On each side of a two-stroke flat twin, a short exhaust pipe has to be bolted to the cylinder's port. This part is the joint between them.

- Port: 20 mm across, in the middle of a flat face 30 mm wide and 50 mm high. A 1 mm graphite gasket lies between.
- Two M5 threads in that face, 18 mm above and below the port's centre. The screws' heads are 8.5 mm across.
- Pipe: stainless 304, 22 mm outside with a 1 mm wall and 101 mm long. It stands square on this part and is joined to it for good, gas-tight.
- A soft coupler carries the pipe's far end, so little weight hangs here.
- Hot exhaust gas, and vibration at 143 Hz.
- 80 a year.

The pipe is 304, so the flange is 304 as well: the two weld together by TIG, and both stand the heat. Everything about it is flat, so it is laser-cut from 4 mm sheet with no further work. That thickness keeps it from bowing between two screws 36 mm apart, which would open the gasket.

The 20 mm hole matches port and pipe bore, so the gas meets no step. The pipe stands on the outer face, and its weld runs round the outside. A screw head ends 13.7 mm from the centre and the pipe's wall at 11, which leaves 2.7 mm for the weld bead.

The outline is a rounded diamond, 50 mm high and about 28 mm wide. It leaves 3.9 mm beside the port and 4.2 mm beyond the 5.5 mm screw holes. It is symmetrical, so one piece serves both cylinders.

CAD program (FreeCAD, mm):

```python
"""Exhaust flange."""

import FreeCAD as App
import Part
from FreeCAD import Vector

HEADER_D = 22
PIPE_WALL = 1
EXHAUST_BOLT = 18
FLANGE_T = 4
CLEAR = {3: 3.4, 4: 4.5, 5: 5.5, 6: 6.6}
Z = Vector(0, 0, 1)
SIDES = (-1, 1)


def drill(shape, points, way, d, depth):
    return shape.cut([Part.makeCylinder(d / 2, depth, Vector(*p), way) for p in points])


def upright_edges(shape):
    return [e for e in shape.Edges if abs(e.CenterOfMass.z - thickness / 2) < 1e-4]


thickness = FLANGE_T

corners = [(-15, 0), (-5, -EXHAUST_BOLT - 7), (5, -EXHAUST_BOLT - 7), (15, 0), (5, EXHAUST_BOLT + 7), (-5, EXHAUST_BOLT + 7)]
profile = Part.makePolygon([Vector(x, y, 0) for x, y in corners + corners[:1]])
flange = Part.Face(profile).extrude(Z * thickness)

# Wide rounding at the sides, small rounding at the bolt ends
flange = flange.makeFillet(14, [e for e in upright_edges(flange) if abs(e.CenterOfMass.y) < 1e-4])
flange = flange.makeFillet(5, [e for e in upright_edges(flange) if abs(e.CenterOfMass.y) > EXHAUST_BOLT + 6.99])

flange = drill(flange, [(0, 0, 0)], Z, HEADER_D - 2 * PIPE_WALL, thickness)
flange = drill(flange, [(0, s * EXHAUST_BOLT, 0) for s in SIDES], Z, CLEAR[5], thickness)

result = flange
Part.show(result)
```
